The outer end of each drone arm carries a metal rotor head that gets knocked against trailers and gateposts. This part covers its end face and takes the bumps.

- End face: 60 mm outboard of the rotor axis, 104 mm high and 94 mm wide, including the flanges of the electronics on both sides. The metal is as cast and falls back by 0.6° to either side of its upright centre line; the flanges stand at the full 60 mm.
- Fixing points: two M4 tapped holes in that face at mid height, 22 mm either side of centre. Screws are M4 x 10 with 7 mm heads.
- Screw heads must not stand proud, since they would catch on things.
- Rotor blades sweep past more than 100 mm above and below the middle of the face; keep clear of them.
- Sun, rain, chemicals, 0 to 45 °C.
- Must come off with one hex key.
- 120,000 a year.

A bumper should glance off what it hits, so this is a hollow dome. It starts at 108 x 104 mm, which covers the end face except for its outer corners, and shrinks over 25.5 mm to 68 x 46 mm with an 8 mm rounded nose.

It is moulded in glass-filled nylon, which is tough and stands up to the weather. The dome narrows all the way, so it leaves a plain two-part mould without slides. The wall is a nominal 2.5 mm.

The screws sit at the bottom of two deep wells. Each well has a 2.5 mm floor that lands on the metal face, so that tightening clamps solid plastic and doesn't bend the skin. A rim level with the floors would meet the electronics' flanges first and stop the floors 0.23 mm short (22 x tan 0.6°). The rim is therefore cut back by 0.5 mm from the floors, which leaves it 0.27 mm clear of the flanges. The 10 mm screw still reaches 7.5 mm past that floor. The wells are at least 9 mm wide for the 7 mm heads and widen outward by 1° a side for release. Where they meet the roof inside, a 1.5 mm radius eases the corner.

CAD program (FreeCAD, mm):

```python
"""Head guard."""

import FreeCAD as App
import Part
from FreeCAD import Vector
from math import hypot, radians, tan

DRAFT = 1
WALL = 2.5
FILLET = 1.5
CLEAR = {3: 3.4, 4: 4.5, 5: 5.5, 6: 6.6}  # ISO 273 medium
SIDES = (1, -1)
MOUNT_X = 60
GUARD_ROWS = [(60, 108, 104, 22), (68, 103, 96, 29), (77, 90, 77, 30), (86, 68, 46, 20)]  # along, wide, high, corner
GUARD_SCREW_Y = 22
RIM_BACK = 0.5  # from the wells' floors, so that they land before the rim does

GUARD_WELLS = [Vector(x * GUARD_SCREW_Y, 0, MOUNT_X) for x in SIDES], 45  # places, depth


def oblong(wide, high, radius, z):
    corners = ((1, 1), (-1, 1), (-1, -1), (1, -1))
    arcs = []
    for k, (x, y) in enumerate(corners):
        center = Vector(x * (wide / 2 - radius), y * (high / 2 - radius), z)
        arcs.append(Part.makeCircle(radius, center, Vector(0, 0, 1), 90 * k, 90 * (k + 1)))
    edges = []
    for a, b in zip(arcs, arcs[1:] + arcs[:1]):
        edges += [a, Part.makeLine(a.valueAt(a.LastParameter), b.valueAt(b.FirstParameter))]
    return Part.Wire(edges)


def turned(profile, place):
    """A profile of (radius, z) revolved about a place's Z."""
    points = [Vector(r, 0, z) for r, z in profile]
    face = Part.Face(Part.makePolygon(points + points[:1]))
    return face.revolve(Vector(0, 0, 0), Vector(0, 0, 1), 360).translated(place)


def pin(diameter, place, length, draft):
    """A core pin: its tip has the diameter, and it widens along its length."""
    return Part.makeCone(diameter / 2, diameter / 2 + length * tan(radians(draft)), length, place)


def dome(rows, edge, wall=0):
    """A smooth loft along Z through rows of (z, wide, high, corner); with a wall, the room inside it."""
    sections = []
    for k, (z, wide, high, corner) in enumerate(rows):
        a, b = rows[max(k - 1, 0)], rows[min(k + 1, len(rows) - 1)]
        back = wall * (k == len(rows) - 1)
        slopes = [(a[i] - b[i]) / 2 / (b[0] - a[0]) for i in (1, 2)]
        wide, high = (size - 2 * wall * hypot(1, slope) + 2 * back * slope for size, slope in zip((wide, high), slopes))
        sections.append(oblong(wide, high, corner - wall, z - back))
    solid = Part.makeLoft(sections, True, False, False, 8)
    top = rows[-1][0] - wall
    return solid.makeFillet(edge - wall, [e for e in solid.Edges if e.CenterOfMass.z > top - 0.01])


def well_pins(places, depth):
    return [turned([(0, 0), (CLEAR[4] / 2 + 0.2, 0), (CLEAR[4] / 2 + 0.3, WALL), (4.5, WALL), (4.5 + depth * tan(radians(DRAFT)), depth), (0, depth)], place) for place in places]


places, depth = GUARD_WELLS
skin = dome(GUARD_ROWS, 8)

# The room inside and the rim's set-back leave the wells standing at their full depth
room = dome(GUARD_ROWS, 8, WALL)
room = room.fuse(Part.makeBox(120, 120, RIM_BACK, Vector(-60, -60, MOUNT_X)))
for place in places:
    room = room.cut(pin(13, place, depth, DRAFT))
guard = skin.cut(room)

# A floor for an M4 screw in each well
for well in well_pins(places, depth):
    guard = guard.cut(well)

# Where the wells meet the ceiling
ceiling = GUARD_ROWS[-1][0] - WALL
guard = guard.makeFillet(FILLET, [e for e in guard.Edges if len(e.Vertexes) == 1 and abs(e.CenterOfMass.z - ceiling) < 0.01])

result = guard
Part.show(result)
```
